This is the face of a two-handed toy remote, 200,000 a year. Datum: x from the centreline, y up from the grips' ends, z out from the joint with the back shell.

- Circuit board, 1.6 mm thick, top at z = -4.5, hangs from this part by 2.2 x 13 mm screws at (±11, 31) and (±19, 69).
- Sticks pivot at (±37.5, 60), z = 0.5, on 5.2 mm posts. Stop each at about 25° in both directions.
- Keys pass through it: 6 mm at (±13.5, 56), (±13.5, 45.5) and (0, 34.3); 10 mm at (±23, 34.3). Their switches' plungers end at z = 8.5.
- A 3 mm lamp at (0, 67).
- The back shell is screwed on from behind at (±46, 17) and (±14, 80), by 2.2 x 6.5 mm screws. Its screw wells meet this part's bosses at z = 3.7.
- The back shell's cell box shows between the grips: at the joint it reaches x = ±29 and down to y = 8. This part covers it.
- An aerial wire runs up the middle to y = 100.
- Two shoulder keys share the top edge with the back shell. They are 19 x 7 mm, centred at (±31.4, 87.2), z = -0.5, and slope down outward by 6° with the edge.
- Comfortable in the hands, and survives being dropped.

A large, thin, rounded shell with many holes is a job for injection-moulded ABS. The wall is 1.5 mm, the face lies at z = 11, and its edge is rounded by 7 mm for the hands.

Each stick stands in an 18.4 mm square gate with rounded corners, cut in a low dome. At 25° the post's flank is 8.9 mm out at the gate's edge, which is 9.2 mm out, so the gate stops it just beyond. A groove and a raised ring surround the dome.

Key holes have 0.25 mm of play all round. Four bosses reach down to z = -4.5 and seat the board. Their bores are wide at first and narrow to a pilot, so each long screw cuts thread only over its last 4.7 mm. Four shorter bosses take the back's screws. All eight are cored to within 1.2 mm of the face, against sink marks. A raised block at the top houses the aerial.

The model, in build123d:

```python
"""Remote front."""

import functools
import math
from build123d import *

DRAFT = 1  # on plastic walls
LAMP_D = 3
PILOT, LEAD_IN = 0.8, 0.3  # pilot hole as a share of a tapping screw; chamfer at bores
SHELL_WALL, FACE_Z, BACK_Z, SHELL_ROUND = 1.5, 11, -11, 7
SHOULDER_SLOPE, TOP_Y = 6, 89
GRIP_R = 12
OUTLINE = [((14, TOP_Y), 30), ((57, TOP_Y - 43 * math.tan(math.radians(SHOULDER_SLOPE))), 21), ((65.5, 38), 110), ((59, 0), 16), ((35.5, 0), GRIP_R), ((27, 23), 9)]  # corner, radius
MAST = (13, 9.5, 103, 3.5, -7)  # raised block round the aerial: half widths at foot and top, top y, front and back z
MAST_COLLAR = (16.5, 1.5, 6, -8.5)  # round its foot: half width, height, front and back z
CHIN_X, CHIN_Y, CHIN_Z = 29, 8, 3  # the cell box shows under the arch
STICKS = [(-37.5, 60), (37.5, 60)]
GATE = 18.4
GATE_R = 5
BEZEL_D, BEZEL_H, BEZEL_CROWN, BEZEL_GROOVE = 34, 1.4, 3.6, (27, 1, 0.5)  # a ring, and inside it a dome; between them a groove: across, wide, deep
SMALL_KEYS, SMALL_KEY_D = [(-13.5, 56), (13.5, 56), (-13.5, 45.5), (13.5, 45.5), (0, 34.3)], 6  # four trims and power
LARGE_KEYS, LARGE_KEY_D = [(-23, 34.3), (23, 34.3)], 10  # take-off and headless mode
KEY_PLAY = 0.25
SHOULDER_KEY = (19, 7, 6)
SHOULDER_KEY_ALONG = 17.5
REMOTE_LAMP = (0, 67)
PANEL_Z, PANEL_T = -4.5, 1.6  # top of its board
PANEL_SCREWS = [(-11, 31), (11, 31), (-19, 69), (19, 69)]
SHELL_SCREWS = [(-46, 17), (46, 17), (-14, 80), (14, 80)]
REMOTE_SCREW = (2.2, 6.5)
REMOTE_BOSS_D = 4.6
REMOTE_HOLE_D = 2.5
PANEL_SCREW = (2.2, 13)
BOSS_FLOOR_Z = FACE_Z - 1.2
SHELL_BOSS_Z = 3.7
SIDE_TACT_AXIS = 4
BOX_TOP_Y = 47


def level(z):
    return Plane.XY.offset(z)


def station(y):
    """A cross-section plane: x across, z up."""
    return Plane.XZ.offset(-y)


def both_sides(half):
    """The whole outline from its half at +x."""
    return [*half, *[(-x, y) for x, y in reversed(half) if x]]


def lean(height, angle=DRAFT):
    return height * math.tan(math.radians(angle))


def post(d, z0, z1, angle=DRAFT):
    """A round boss or core pin, d across at z0, drafted toward z1."""
    height = abs(z1 - z0)
    pin = Solid.make_cone(d / 2, d / 2 - lean(height, angle), height) if angle else Solid.make_cylinder(d / 2, height)
    return Plane((0, 0, z0), x_dir=(1, 0, 0), z_dir=(0, 0, z1 - z0)) * pin


def tapered(outline, height, angle=DRAFT):
    """That face pulled up, or down if the height is negative, with draft on its sides."""
    way = Vector(0, 0, math.copysign(1, height))
    prism = Solid.extrude(outline, way * abs(height))
    return prism.draft(prism.faces().filter_by(Axis.Z, reverse=True), Plane(outline.center(), z_dir=way), angle) if angle else prism


def block(x0, x1, y0, y1, z0, z1, radius=0.0, angle=DRAFT):
    """A rib, wall or pocket with that outline at z0, drafted toward z1."""
    with BuildSketch(level(z0), mode=Mode.PRIVATE) as outline:
        with Locations(((x0 + x1) / 2, (y0 + y1) / 2)):
            RectangleRounded(abs(x1 - x0), abs(y1 - y0), radius) if radius else Rectangle(abs(x1 - x0), abs(y1 - y0))
    return tapered(outline.sketch.face(), z1 - z0, angle)


def pilot_hole(screw_d, z0, z1):
    """For a tapping screw that enters at z0."""
    r, way = round(PILOT * screw_d, 2) / 2, math.copysign(1, z1 - z0)
    with BuildPart(mode=Mode.PRIVATE) as hole:
        with BuildSketch(Plane.XZ):
            Polygon((0, z0), (r + LEAD_IN, z0), (r, z0 + way * LEAD_IN), (r - lean(abs(z1 - z0), 0.7), z1), (0, z1), align=None)
        revolve(axis=Axis.Z)
    return hole.part


def remote_outline(inset=0.0):
    corners = both_sides([corner for corner, _ in OUTLINE][::-1])
    radii = [radius for _, radius in OUTLINE][::-1]
    with BuildSketch(mode=Mode.PRIVATE) as outline:
        with BuildLine():
            FilletPolyline(*corners, radius=radii + radii[::-1], close=True)
        make_face()
        if inset:
            offset(amount=-inset)
    return outline.face()


def shell_hull(way, inset=0.0):
    """The front (way 1) or back (way -1) half of the remote as a solid, smaller by inset."""
    foot, top, top_y, front_z, back_z = MAST
    with BuildPart(mode=Mode.PRIVATE) as pillow:
        add(tapered(remote_outline(inset), (FACE_Z if way > 0 else BACK_Z) - way * inset))
        fillet(pillow.faces().sort_by(Axis.Z)[-1 if way > 0 else 0].edges(), SHELL_ROUND - inset)
    with BuildPart(mode=Mode.PRIVATE) as mast:
        with BuildSketch(mode=Mode.PRIVATE) as trapezoid:
            Polygon(*both_sides([(foot + 2.5 - inset, TOP_Y - 10), (top - inset, top_y - inset)]), align=None)
            fillet(trapezoid.vertices().group_by(Axis.Y)[-1], 4 - inset)
        add(tapered(trapezoid.face(), (front_z if way > 0 else back_z) - way * inset))
        fillet(mast.faces().sort_by(Axis.Z)[-1 if way > 0 else 0].edges().filter_by(lambda edge: edge.center().Y > TOP_Y - 9), 2 - inset)
    with BuildPart(mode=Mode.PRIVATE) as collar:
        half, high, *faces = MAST_COLLAR
        add(block(inset - half, half - inset, TOP_Y - 12, TOP_Y + high - inset, 0, faces[way < 0] - way * inset, 2.5 - inset))
        fillet(collar.faces().sort_by(Axis.Z)[-1 if way > 0 else 0].edges(), 2 - inset)
    chin = block(inset - CHIN_X, CHIN_X - inset, CHIN_Y + inset, BOX_TOP_Y - inset, 0, (CHIN_Z if way > 0 else BACK_Z) - way * inset, 3 - inset)
    return pillow.part.fuse(mast.part, collar.part, chin).clean()


def at_shoulder(side):
    """On the top edge, at the board's top: y points out along the shoulder key."""
    return Pos(side * OUTLINE[0][0][0], TOP_Y, PANEL_Z) * Rot(0, 0, -side * SHOULDER_SLOPE) * Pos(side * SHOULDER_KEY_ALONG, 0)


def shoulder_notches():
    with BuildPart(mode=Mode.PRIVATE) as notch:
        with BuildSketch(station(0)):
            with Locations((0, SIDE_TACT_AXIS)):
                RectangleRounded(SHOULDER_KEY[0] + 2 * KEY_PLAY, SHOULDER_KEY[1] + 2 * KEY_PLAY, 2)
        extrude(amount=3, both=True)
    return [at_shoulder(side) * notch.part for side in (-1, 1)]


def bezel(inset=0.0):
    """The raised ring and the dome round a stick; with inset, the room under them."""
    across, wide, deep = BEZEL_GROOVE
    r, crest, crown = across / 2, FACE_Z + BEZEL_H, FACE_Z + BEZEL_CROWN
    with BuildPart(mode=Mode.PRIVATE) as ring:
        with BuildSketch(Plane.XZ):
            with BuildLine():
                if inset:
                    foot = Polyline((0, crown - inset), (0, FACE_Z - 3), (BEZEL_D / 2 - inset, FACE_Z - 3), (BEZEL_D / 2 - inset, FACE_Z - inset - 0.1), (r, crest - deep - inset))
                else:
                    foot = Polyline((0, crown), (0, FACE_Z - 0.6), (BEZEL_D / 2 + 0.6, FACE_Z - 0.6), (r + wide + 0.6, crest), (r + wide, crest), (r + wide - deep, crest - deep), (r, crest - deep))
                TangentArc(foot @ 0, foot @ 1, tangent=(1, 0))
            make_face()
        revolve(axis=Axis.Z)
    return ring.part


@functools.cache
def make_remote_front():
    with BuildPart() as shell:
        add(shell_hull(1))
        with Locations(*STICKS):
            add(bezel())
        add(shell_hull(1, SHELL_WALL), mode=Mode.SUBTRACT)
        with Locations(*STICKS):
            add(bezel(SHELL_WALL), mode=Mode.SUBTRACT)
        with BuildSketch(level(FACE_Z)), Locations(*STICKS):
            RectangleRounded(GATE, GATE, GATE_R)
        extrude(amount=BEZEL_CROWN + 1, mode=Mode.SUBTRACT)
        with Locations(*SHELL_SCREWS):
            add(post(REMOTE_BOSS_D, FACE_Z - SHELL_WALL + 0.3, SHELL_BOSS_Z, 0.7))
            add(pilot_hole(REMOTE_SCREW[0], SHELL_BOSS_Z, BOSS_FLOOR_Z), mode=Mode.SUBTRACT)
        with Locations(*PANEL_SCREWS):  # their cores step down: first room for the shank, then the pilot
            step = PANEL_Z - PANEL_T + PANEL_SCREW[1] - 2 * PANEL_SCREW[0] - LEAD_IN
            add(post(REMOTE_BOSS_D, FACE_Z - SHELL_WALL + 0.3, PANEL_Z, DRAFT / 2))
            add(post(REMOTE_HOLE_D, PANEL_Z, step, DRAFT / 2), mode=Mode.SUBTRACT)
            add(pilot_hole(PANEL_SCREW[0], step, BOSS_FLOOR_Z), mode=Mode.SUBTRACT)
        with BuildSketch(level(FACE_Z)):
            for places, d in ((SMALL_KEYS, SMALL_KEY_D), (LARGE_KEYS, LARGE_KEY_D), ([REMOTE_LAMP], LAMP_D)):
                with Locations(*places):
                    Circle(d / 2 + KEY_PLAY)
        extrude(amount=-SHELL_WALL - 0.2, mode=Mode.SUBTRACT)
        add(shoulder_notches(), mode=Mode.SUBTRACT)
    return shell.part


result = make_remote_front()
```
